- Half of a toy robot's neck. It links body and head by two friction pivots, set by hand.
- Datum: lower pivot, on the joint plane between the halves; the left side is positive.
- Upper pivot: 22 mm back and 6.5 mm up.
- At each pivot a lug, 3.6 mm thick and 4 mm in radius, is centred on the plane. It has a 3.3 mm eye and, open to the left, a recess 5.5 mm wide and 2.1 deep for a 3 × 1.5 mm O-ring. The recess has a lead-in, 6.3 mm wide at the mouth and 0.6 deep.
- Right half: 3.2 mm holes at both pivots, from −1.9 to −4.5 mm. Midway, at (11, 5), its web has an opening of 3.3 × 2.6 mm, the long side parallel to the line between the pivots, with the far face at −3.5 mm.
- The head's weight asks 6.5 mN m; the rings should hold about 25.
- Assembled without tools; 200,000 a year, dry.

Friction should come from the O-rings, so the pins are sized for them. A 3.1 mm pin in the 5.5 mm recess leaves 1.2 mm for a 1.5 mm cord, a squeeze of 20%.

Both pins are moulded on this half. The rings go on first, and its cheek pushes them into the lugs. Each pin is plain for its first 3 mm, where the ring sits, so draft does not change the squeeze. Beyond that it tapers, and it ends 0.6 mm past the other half's cheek, inside the boss there.

The cheek starts 1.9 mm from the joint plane, 0.1 mm clear of each lug, and is 2.6 mm thick. Between the pivots a hollow spacer meets the other half and keeps the lugs from being pinched.

Two hooks at the bend pass through the right half's web. Windows at their roots let the mould form the barbs without side cores. ABS is springy enough for them. Short hollow bosses stand outside at both pivots.

CAD program (CadQuery, mm):

```python
"""Left neck half. It carries both pivot pins, and its cheek backs the O-rings on their way into the lugs."""

import math
import cadquery as cq

WALL = 1.2
DRAFT = 0.6
EDGE = 0.6  # radius of edges that are handled
LEAD = 0.3  # lead-in of pegs and bores
HOOK_T, HOOK_W, HOOK_BARB, HOOK_TIP, WINDOW = 1.1, 2.4, 0.3, 1, 1.2
BLADE = 1  # narrowest slit that the mould's steel makes
GRIP = 3  # length of a seat that grips, which has no draft
SNUG = 0.1  # play of a snapped pin
LUG_T = 3.6
PIVOT = 3.1
NECK_KNEE, NECK_END = (11, 5), (22, 6.5)  # from the lower pivot
NECK_W, NECK_GAP, NECK_T, NECK_CLEAR = 7, LUG_T / 2 + 0.1, 4.5, 6
NECK_WEB, NECK_BOSS, NECK_HOLE, NECK_BOSS_X = 1.6, 6, 3.5, (9, 6.5)
SLOPE = math.tan(math.radians(DRAFT))


def bearing(a, b):
    return math.degrees(math.atan2(b[1] - a[1], b[0] - a[0]))


NECK_CHORD = bearing((0, 0), NECK_END)

pivots, tip = [(0, 0), NECK_END], -NECK_T - EDGE

# the arc along the middle of the neck
spine = [cq.Vector(*p) for p in (pivots[0], NECK_KNEE, pivots[1])]
centre = cq.Edge.makeThreePointArc(*spine).arcCenter()
rays = [p - centre for p in spine]


def post(places, d, start, end):
    """Round bosses, or pockets, with draft."""
    height = abs(end - start)
    way = cq.Vector(0, 0, math.copysign(1, end - start))
    return cq.Workplane("XY").newObject(
        [cq.Solid.makeCone(d / 2, d / 2 - height * SLOPE, height, cq.Vector(x, y, start), way) for x, y in places]
    )


def cored(places, d, mouth, end):
    """Holes that measure d at the height end and widen by the draft toward their mouth."""
    return post(places, d + 2 * abs(end - mouth) * SLOPE, mouth, end)


def link(width, z):
    """The outline of a curved link with round ends, at the height z."""
    sides = [ray.normalized() * (width / 2) for ray in rays]
    a, b, c = [p + side for p, side in zip(spine, sides)]
    d, e, f = [p - side for p, side in zip(spine, sides)]
    return (
        cq.Workplane("XY", origin=(0, 0, z))
        .moveTo(a.x, a.y)
        .threePointArc((b.x, b.y), (c.x, c.y))
        .tangentArcPoint((f.x, f.y), relative=False)
        .threePointArc((e.x, e.y), (d.x, d.y))
        .tangentArcPoint((a.x, a.y), relative=False)
        .close()
    )


def turned(at, ray, profile, angle):
    """Revolves a profile (out, up) about the upright axis at a point, counterclockwise from the ray."""
    plane = cq.Plane(origin=(at.x, at.y, NECK_GAP), xDir=ray, normal=ray.cross(cq.Vector(0, 0, 1)))
    return cq.Workplane(plane).polyline(profile).close().revolve(angle, (0, 0, 0), (0, 1, 0))


def cheek():
    """The link with draft: a curved bar between two half cones."""
    height = NECK_T - NECK_GAP
    low, high = NECK_W / 2, NECK_W / 2 - height * SLOPE
    radius = rays[0].Length
    bar = [(radius - low, 0), (radius + low, 0), (radius + high, height), (radius - high, height)]
    cap = [(0, 0), (low, 0), (high, height), (0, height)]
    return (
        turned(centre, rays[2], bar, math.degrees(rays[2].getAngle(rays[0])))
        .union(turned(spine[0], rays[0], cap, 180))
        .union(turned(spine[2], rays[2] * -1, cap, 180))
    )


def spacer(width, clear, start, end):
    """The middle of the link, clear of the lugs around the pivots."""
    lugs = cq.Workplane("XY", origin=(0, 0, start)).pushPoints(pivots).circle(clear).extrude(end - start)
    return link(width, start).extrude(end - start).cut(lugs)


# The joint between the halves lies on z = 0.
half = cheek().faces(">Z").edges().fillet(LEAD)
half = half.union(spacer(NECK_W, NECK_CLEAR, 0, NECK_GAP))
half = half.cut(spacer(NECK_W - 2 * WALL, NECK_CLEAR + WALL, NECK_GAP + NECK_WEB, NECK_T))
half = half.cut(spacer(NECK_W - 2 * WALL, NECK_CLEAR + WALL, 0, NECK_GAP))
for pivot, end in zip(pivots, NECK_BOSS_X):
    half = half.union(post([pivot], NECK_BOSS, NECK_T, end))
    half = half.cut(cored([pivot], NECK_HOLE, end, NECK_T))

# plain under the rings, and with draft beyond
half = half.union(cq.Workplane("XY", origin=(0, 0, NECK_GAP)).pushPoints(pivots).circle(PIVOT / 2).extrude(-GRIP))
half = half.union(post(pivots, PIVOT, NECK_GAP - GRIP, tip))
half = half.faces("<Z").edges().chamfer(LEAD)

# Springy arms with their windows; they lean outward by the draft.
grip = 2 * NECK_GAP + NECK_WEB
start = grip + SNUG / 2
lean = start * SLOPE
top = grip + HOOK_TIP
hook = (
    cq.Workplane("XZ")
    .polyline(
        [
            (-lean - HOOK_T, 0),
            (-lean, 0),
            (0, start),
            (HOOK_BARB, start),
            (HOOK_BARB, start + SNUG),
            (-SNUG, top),
            (top * SLOPE - lean - HOOK_T, top),
        ]
    )
    .close()
    .extrude(HOOK_W, both=True)
    .intersect(cq.Workplane("XY").rect(2 * HOOK_W, HOOK_W).extrude(top, taper=DRAFT))
)

# The room of the steel under a hook's barb, from the far side of its base
x0 = -(NECK_WEB + start) * SLOPE
window = (
    cq.Workplane("XY", origin=(0, 0, -NECK_WEB))
    .center((x0 + WINDOW) / 2, 0)
    .rect(WINDOW - x0, HOOK_W + 2 * NECK_WEB * SLOPE)
    .extrude(NECK_WEB, taper=DRAFT)
)


def hanging(body, turn):
    """Hangs a body from the cheek, with the hook's outer face at its reach from the knee."""
    return (
        body.translate((BLADE / 2 + HOOK_T, 0, 0))
        .rotate((0, 0, 0), (1, 0, 0), 180)
        .rotate((0, 0, 0), (0, 0, 1), turn)
        .translate((*NECK_KNEE, NECK_GAP))
    )


# two hooks, back to back
for more in (0, 180):
    half = half.union(hanging(hook, NECK_CHORD + more))
    half = half.cut(hanging(window, NECK_CHORD + more))

result = half
```
